- Seat for a screw that holds down a steel deck hatch, keeping its head below the walking surface.
- Datum: the underside of the 3 mm hatch, which has a 22 mm round hole here. The anchor's flat face lies 14 mm lower.
- Screw: M6 × 10 socket head, 10 mm across and 6 high. It needs about 7 mm of thread in the anchor.
- Passes about 50 N from hatch to anchor, plus the screw's clamping force.
- Fills with mud and is cleaned out with a finger or a stick.
- 120 a year.

The cup bridges 14 mm between hatch and anchor and lets a key in from above. That is a short round pot, so it is turned from S235 bar: drilled and parted off in one clamping. The steel welds to the hatch's underside.

The bore is 22 mm, the same as the hatch's hole, so there is no ledge to trap mud and a finger reaches the screw. The outside is 26 mm, which leaves a 2 mm wall to weld.

The floor is 3 mm thick with a 6.6 mm hole. A 10 mm screw then has 7 mm left for the anchor. The head ends 9 mm above the anchor face, 5 mm below the hatch's underside and 8 mm below its top. Because the floor sits on the anchor, tightening the screw clamps solid metal and does not pull the hatch down.

The model, in OpenSCAD:

```openscad
// Hatch cup, open end up: z = 0 is the anchor's face, and the hatch's underside lies at z = 14.

$fn = 96;

m6_clear = 6.6;  // clearance hole
hatch_hole = 22;
cup_d = 26;
cup_h = 14;
cup_floor = 3;

eps = 0.01;

difference() {
    cylinder(d = cup_d, h = cup_h);
    translate([0, 0, cup_floor])
        cylinder(d = hatch_hole, h = cup_h - cup_floor + eps);
    translate([0, 0, -eps])
        cylinder(d = m6_clear, h = cup_floor + 2 * eps);
}
```
